The inside of a casket is lined in white. This piece covers the back wall, both back corners and the back half of each end wall.
- Datum: middle of the casket, at the top of its floor. The back wall is 292 mm from the centre line and the end walls are 984 mm from the middle. The lining reaches 304 mm up.
- Corner posts cut straight across each corner, 40 mm along both walls. They stand from 52 to 264 mm up; above and below them the corner is open.
- A cover 92 mm wide stands at the middle of each end wall; the lining stops beside it.
- A wooden cleat, 900 x 34 mm, is fixed to the back wall: centred 465 mm towards the foot, lower edge 264 mm up.
- A steel plate, 60 x 208 mm, is screwed to the foot wall, centred 79 mm from the centre line, lower edge 87 mm up. A link turns on it, 11 mm off the wall; the rivet head at its free end is 8 mm off. It swings above and in front of the plate and on towards the back wall, as far as 253 mm from the centre line.
- No load; dry indoor use. 300 a year.

One strip of 2 mm white cloth, about 2.4 m long and 304 mm high, covers all three walls without a seam in sight. It is cut flat, laid round the corners, and glued and stapled. At each corner it follows the back of the post and turns in two easy bends rather than one sharp one. But the posts end 40 mm below the strip's top edge. With nothing behind the cloth there, each corner would show an open pocket, 40 mm along both walls and 40 mm deep, and slack cloth at the foot could reach the swinging link. So the posts' designer is asked for a three-cornered wooden block on top of each post, 40 mm along both walls and 40 mm high, glued on before the cloth is laid, its upper face painted white. Its long side carries on the back of the post, and the cloth is glued to it right up to the top edge. The strip's ends stop 1 mm short of the covers.

The fittings need bare wall, so the cloth is cut round them. The cleat gets a window of 902 x 36 mm, 1 mm clear all round.

The steel plate sits close to the strip's foot end, and a narrow tongue of cloth between plate and cover would only fray. The opening there is a notch, open at the end and at the top. It starts 2 mm below the plate and runs 4 mm past its far side. Beyond the notch the link swings in front of the cloth, about 9 mm clear of it along the wall, 6 mm at the rivet head and 4 mm at the corner, so the cloth must be glued down flat there.

CAD program (FreeCAD, mm):

```python
"""Back lining. The origin lies 36 mm below the top of the floor; the back wall is at -y and the foot at -x."""

import FreeCAD as App
import Part
from FreeCAD import Vector
from math import cos, radians, sin, tan

LENGTH, WIDTH, TOP = 2108, 724, 340
PLY = 18
WALL_OUT = 52
WALL_IN = WALL_OUT + PLY
FLOOR = 2 * PLY  # top of the bottom
PILLAR_IN = 90
NOTCH = PILLAR_IN + 20
OPEN = 76
RIM_WIDE = 45
KNUCKLE = 12
HINGE_OUT = KNUCKLE / 2 + 0.5
STAY_LEAN, PAST_CENTRE = 52, 8
LINK = 158
POST_D = 16
FLOAT = 0.5
WALL_PLATE = (60, 208)
WALL_PLATE_AT = (6, -94)
LID_POST = 40
STAY_X = LENGTH / 2 - RIM_WIDE - LID_POST - FLOAT  # outer face of the upper link
STAY_ON_LID = Vector(STAY_X, 190, TOP + POST_D / 2 + 0.5)
SHELF = (92, 30)
PANEL_FROM = 0
PANEL_TO = 930
CLEAT = (PANEL_TO - PANEL_FROM - 30, 22, 34)
CLEAT_TOP = 322
HORN = (25, 12)  # length and height of the raised part at each end of the cleat
CLEAT_Z = CLEAT_TOP + HORN[1] - CLEAT[2]
CLOTH = 2
LINING_CORNER, LINING_R = NOTCH - WALL_IN, 16
HINGE_AT = Vector(0, WIDTH / 2 + HINGE_OUT, TOP)
LID = App.Placement(Vector(0, 0, 0), App.Rotation(Vector(1, 0, 0), -OPEN), HINGE_AT)
UPPER_WAY, LOWER_WAY = (
    Vector(0, sin(radians(a)), cos(radians(a)))
    for a in (STAY_LEAN + PAST_CENTRE / 2, STAY_LEAN - PAST_CENTRE / 2)
)
STAY_TOP = LID.multVec(STAY_ON_LID)
KNEE = STAY_TOP - UPPER_WAY * LINK
STAY_LOW = KNEE - LOWER_WAY * LINK

LINING_X, LINING_Y = LENGTH / 2 - WALL_IN - CLOTH / 2, WIDTH / 2 - WALL_IN - CLOTH / 2
LINING_HIGH = TOP - FLOOR
CLEAT_X = (PANEL_FROM + PANEL_TO) / 2


def block(out):
    """The space within the lining, its sides moved out from the middle of the cloth."""
    x, y = LINING_X + out, LINING_Y + out
    corner = LINING_CORNER + out * (1 - tan(radians(22.5)))
    front = -SHELF[0] / 2 - 1
    half = [(x - corner, -y), (x, corner - y), (x, front)]
    points = [Vector(px, py, FLOOR) for px, py in [(-px, py) for px, py in half[::-1]] + half]
    outline = Part.makePolygon(points + points[:1])
    solid = Part.Face(outline).extrude(Vector(0, 0, LINING_HIGH))
    corners = [
        e for e in solid.Edges
        if e.BoundBox.ZLength > LINING_HIGH / 2 and e.CenterOfMass.y < front - 1
    ]
    return solid.makeFillet(LINING_R + CLOTH / 2 + out, corners)


def centred_box(length, width, height, centre):
    return Part.makeBox(length, width, height, centre - Vector(length, width, height) * 0.5)


cleat_window = centred_box(
    CLEAT[0] + 2, 2 * CLOTH, CLEAT[2] + 2,
    Vector(-CLEAT_X, -LINING_Y, CLEAT_Z + CLEAT[2] / 2),
)
stay_window = centred_box(
    2 * CLOTH, WALL_PLATE[0] + 8, WALL_PLATE[1] + 24,
    Vector(-LINING_X, WALL_PLATE_AT[0] - STAY_LOW.y, STAY_LOW.z + WALL_PLATE_AT[1] + 10),
)

result = block(CLOTH / 2).cut(block(-CLOTH / 2)).cut(cleat_window).cut(stay_window)
Part.show(result)
```
